Three levers of an air gripper must swing in step; this piece links them and passes on the spring that opens them. Sizes in mm, levers open; heights from the jaw face, radii from the axis.

The levers stand at 120° in slots 10.5 wide that meet at the axis. Each has two crowned teeth side by side, 4.7 wide, reaching in to radius 3.4 and touching at radius 5.5, height 5. One lies below that height and pushes this piece back; the other lies above and is pushed by it. Looking at the jaw face, with a lever's slot running upward from the axis, the first is on the left. The second rises to height 8.5 at radius 5.5. The levers' bodies stay outside radius 7.2. Play: 0.3 at most. Closing moves the piece back 2.4.

Behind the slots is a blind bore, 11 across, from height 11.5 to 24.7. A spring, 7.9 outside, stands on its floor and needs 14.7 of length. Trapped air must escape.

If one lever jams, its tooth bears 216 N and the piece tilts with about 2 N·m. 5 to 90 °C, 1,500 a year.

Play between the teeth decides the centring, so the material must keep its size: PBT-GF30, which takes up little water. It is moulded, with slides for the rooms under the plunger, and the plunger is then turned to 10.95 mm.

That plunger is 13 mm long, with at least 10 mm in the bore to take the tilt, and stops 0.5 mm short of the floor when the levers close. Three flats on it let the air out. The spring sits inside it, in an 8.2 mm seat whose floor is at height 10, which gives the 14.7 mm.

Toward the jaw face a triangular core carries two staggered lugs for each lever, 4.6 mm wide. They reach 5.1 mm off the middle, so the slots' walls keep the piece from turning. Their faces slope at only 10°, so swelling hardly changes the 0.2 mm of play.

The outer lug takes the jammed lever. Its root is about 4 mm deep: 216 × 2.6 / 12.6 mm³ = 45 MPa, before the stress rise at its 1 mm fillet.

The part in FreeCAD (millimetres):

```python
"""Synchroniser. Its heights are the housing's, with the jaws open; one flat of the core faces +x, toward a lever. The plunger is drawn as turned; it is moulded with stock for that."""

from math import cos, pi, radians, sin, tan

import FreeCAD as App
import Part
from FreeCAD import Vector

JAWS = 3
PIVOT_R, PIVOT_Z = 19.5, 5
DRAFT = 1  # of the moulded pieces
BODY_D = 50
PITCH_R, PRESSURE_ANGLE = 14, 10  # so flat that heat and damp hardly change the backlash
BACKLASH = 0.2
CORE_R, NOSE_R, NOSE_EDGE = 2.9, 2.2, 0.3
CORE_Z, LUG_FILLET = 1.2, 1  # give an outer lug the root to bear two pistons when its jaw is blocked
LUG_FROM, LUG_TO, LUG_NEAR, LUG_FAR = 3.6, 7, 0.5, 5.1  # the lugs run between the slots' walls, which keep it from turning
PLUNGER_D, PLUNGER_Z, PLUNGER_L, PLUNGER_EDGE = 10.95, 8.8, 13, 0.3  # leads a blocked jaw's 2.3 Nm of tilt into the housing
SEAT_D, SEAT_Z, CORE_HOLE_D, CORE_HOLE_Z = 8.2, 10, 2.6, 3.6  # spring seat in the plunger, and coring under it
VENT_R = 5.3  # three flats on the plunger vent the spring room
BODY_R = BODY_D / 2
ORIGIN, Z_AXIS = Vector(0, 0, 0), Vector(0, 0, 1)


def flank(x, side):
    """A point of the rack's flank: an outer lug's (side 1), which faces up, or a deep lug's (-1)."""
    return x, PIVOT_Z + side * (PIVOT_R - PITCH_R - x) * tan(radians(PRESSURE_ANGLE)) - BACKLASH * (side > 0)


def corner_d(flat_r):
    """The diameter over the corners of a polygon with a flat for each jaw."""
    return 2 * flat_r / cos(pi / JAWS)


def polygon(flat_r, z, turn=0):
    """The corners of a polygon with a flat for each jaw, the first corner at the angle turn."""
    r = corner_d(flat_r) / 2
    corners = [radians(turn) + 2 * pi * i / JAWS for i in range(JAWS)]
    return [Vector(r * cos(a), r * sin(a), z) for a in corners]


def rectangle(x, y, length, width, z):
    """The corners of a rectangle centred on x, y."""
    dx, dy = length / 2, width / 2
    return [
        Vector(x - dx, y - dy, z),
        Vector(x + dx, y - dy, z),
        Vector(x + dx, y + dy, z),
        Vector(x - dx, y + dy, z),
    ]


def face(points):
    """The flat face with these corners."""
    return Part.Face(Part.makePolygon(points + points[:1]))


def drafted(bottom, top):
    """The solid with flat, drafted sides between two outlines."""
    sides = [face([bottom[i - 1], bottom[i], top[i], top[i - 1]]) for i in range(len(bottom))]
    return Part.Solid(Part.Shell([face(bottom), face(top)] + sides))


def across(points):
    """A prism across the whole body, from its x, z outline."""
    return face([Vector(x, -BODY_R, z) for x, z in points]).extrude(Vector(0, 2 * BODY_R, 0))


def deep_side():
    """The space beside a deep lug, bounded by the plane of its inner side."""
    near, far = (-LUG_NEAR + (LUG_TO - x) * tan(radians(DRAFT)) for x in (0, BODY_R))
    outline = [Vector(0, near, 0), Vector(BODY_R, far, 0), Vector(BODY_R, BODY_R, 0), Vector(0, BODY_R, 0)]
    return face(outline).extrude(Vector(0, 0, PLUNGER_Z))


def deep_room():
    """The room for a jaw's deep tooth, between an outer lug and the plunger, on the flat that faces +x."""
    x, z = flank(CORE_R, 1)
    room = across([(x, z), flank(BODY_R, 1), (BODY_R, PLUNGER_Z), (CORE_R, PLUNGER_Z)])
    root = min(room.Edges, key=lambda e: e.CenterOfMass.distanceToPoint(Vector(x, 0, z)))
    return room.makeFillet(LUG_FILLET, [root]).common(deep_side())


def outer_room():
    """The room for a jaw's outer tooth, under a deep lug, and the gap between the two lugs."""
    x, y = CORE_R + LUG_TO / 2, LUG_NEAR - LUG_TO / 2
    top = LUG_TO - 2 * PLUNGER_Z * tan(radians(DRAFT))
    shaft = drafted(rectangle(x, y, LUG_TO, LUG_TO, 0), rectangle(x, y, top, top, PLUNGER_Z))
    under = across([(CORE_R, 0), (BODY_R, 0), flank(BODY_R, -1), flank(CORE_R, -1)])
    return shaft.common(under).fuse(shaft.common(deep_side()))


# Plunger with its vent flats
vents = drafted(
    polygon(VENT_R, PLUNGER_Z),
    polygon(VENT_R - PLUNGER_L * tan(radians(DRAFT / 2)), PLUNGER_Z + PLUNGER_L),
)
plunger = Part.makeCylinder(PLUNGER_D / 2, PLUNGER_L, Vector(0, 0, PLUNGER_Z))
plunger = plunger.rotated(ORIGIN, Z_AXIS, 180)  # puts the seam where a flat removes it
rim = [e for e in plunger.Edges if e.BoundBox.ZMin > PLUNGER_Z + PLUNGER_L / 2]
synchroniser = plunger.makeChamfer(PLUNGER_EDGE, rim).common(vents)

# Three arms, each cut away to an outer lug and a deep lug beside it
overlap = 1  # of the arms, past the axis
arm_x, arm_l, arm_w = (LUG_TO - overlap) / 2, LUG_TO + overlap, 2 * LUG_FAR
narrowing = 2 * PLUNGER_Z * tan(radians(DRAFT))
arm = drafted(
    rectangle(arm_x, 0, arm_l - narrowing, arm_w - narrowing, 0),
    rectangle(arm_x, 0, arm_l, arm_w, PLUNGER_Z),
)
angles = [i * 360 / JAWS for i in range(JAWS)]
for angle in angles:
    synchroniser = synchroniser.fuse(arm.rotated(ORIGIN, Z_AXIS, angle))
for room in (deep_room(), outer_room()):
    for angle in angles:
        synchroniser = synchroniser.cut(room.rotated(ORIGIN, Z_AXIS, angle))

# Nose, standing clear of the outer lugs
clearance = drafted(
    polygon(LUG_FROM, 0, 180),
    polygon(LUG_FROM - CORE_Z * tan(radians(DRAFT)), CORE_Z, 180),
)
nose_foot = NOSE_R - CORE_Z * tan(radians(DRAFT))
nose_side = across(
    [
        (-BODY_R, 0),
        (nose_foot - NOSE_EDGE, 0),
        (nose_foot + NOSE_EDGE * sin(radians(DRAFT)), NOSE_EDGE * cos(radians(DRAFT))),
        (NOSE_R, CORE_Z),
        (-BODY_R, CORE_Z),
    ]
)
nose = nose_side
for angle in angles[1:]:
    nose = nose.common(nose_side.rotated(ORIGIN, Z_AXIS, angle))
synchroniser = synchroniser.cut(clearance).fuse(nose)

# Spring seat and coring
for d, floor, top in ((SEAT_D, SEAT_Z, PLUNGER_Z + PLUNGER_L), (CORE_HOLE_D, CORE_HOLE_Z, SEAT_Z)):
    synchroniser = synchroniser.cut(
        Part.makeCone(d / 2, d / 2 + (top - floor) * tan(radians(DRAFT / 2)), top - floor, Vector(0, 0, floor))
    )

result = synchroniser.removeSplitter()
Part.show(result)
```
